A survey staff tilts in a gimbal; this is the ring between its hub and its carrier. Sizes are from the common centre of the two crossed axes.

- The hub is 80 mm across, with two flats at 39 mm. It reaches from 8 mm below the centre to 20 mm above.
- On one axis, 6 mm shoulder screws seat on the hub's flats with their heads at 55 mm. They turn in the ring, in plain bushes 8 mm outside with a 12 mm flange, 0.9 mm thick, under the head.
- On the other axis, M5 threads 9.5 mm long enter the ring from outside. The carrier's bush flanges end at 54.1 mm at the nearest, and the middles of its bushes lie up to 65 mm out.
- The carrier's plate lies 8 mm below the centre. It is open round the ring, but for a tab 19 mm wide under each M5 thread, which reaches in to 46 mm.
- Each axis swings 9.1 degrees both ways, and the hub must meet a solid stop before 12.
- Each pivot carries 100 N.
- Used outdoors; ten a year.

Both pairs of neighbours end just outside 54 mm, so the ring is 108 mm across its four flats. I mill it from 6061-T6 plate and make the pivot holes in a jig, since crossed, square axes matter most.

The bore is 84 mm. At 9.1 degrees the hub's side reaches 40/cos 9.1° + 6 x tan 9.1° = 41.5 mm and still clears. At 11.4 degrees it reaches 42 mm and lands on the bore, so the ring is its own stop on this axis. On the other, its underside lands on the edges of the carrier's tabs: at 9.1 degrees it reaches 6/cos 9.1° + 9.5 x tan 9.1° = 7.6 mm down and still clears, and at 11.2 degrees it reaches 8 mm.

That leaves a 12 mm wall at the pivots, enough for the 9.5 mm thread and the bush. The height is also 12 mm, to seat the bush's flange, and it stays 2 mm above the carrier's plate when level. Corner radii of 48 mm take away metal between the pivots.

Each quarter of the ring carries 50 N. At a bush hole its lever reaches out to the carrier's bush, 65 mm from the centre: 3.25 N m. Beside an 8 mm bush hole 203 mm³ remain, so the stress is 16 MPa.

CAD program (OpenSCAD, mm):

```openscad
// Gimbal ring.

$fn = 192;

eps = 0.01;

SIDES = [-1, 1];  // the two ends of an axis
RING_AF = 108;
RING_CORNER = 48;
RING_BORE = 84;  // the hub meets the bore at 11 degrees
RING_H = 12;
PIVOT_BUSH_D = 8;
PIVOT_SCREW_D = 5;
SIDE_DEPTH = (RING_AF - RING_BORE) / 2 + 1;

module ring_profile() {
    difference() {
        offset(r = RING_CORNER)
            square(RING_AF - 2 * RING_CORNER, center = true);
        circle(d = RING_BORE);
    }
}

// A pair of holes along x, from the flats into the bore.
module side_holes(d) {
    for (s = SIDES)
        translate([s * (RING_AF / 2 + eps), 0, 0])
            rotate([0, -90 * s, 0])
                cylinder(d = d, h = SIDE_DEPTH + eps);
}

difference() {
    linear_extrude(height = RING_H, center = true)
        ring_profile();
    rotate([0, 0, 90])
        side_holes(PIVOT_BUSH_D);  // reamed
    side_holes(PIVOT_SCREW_D);  // tapped through
}
```
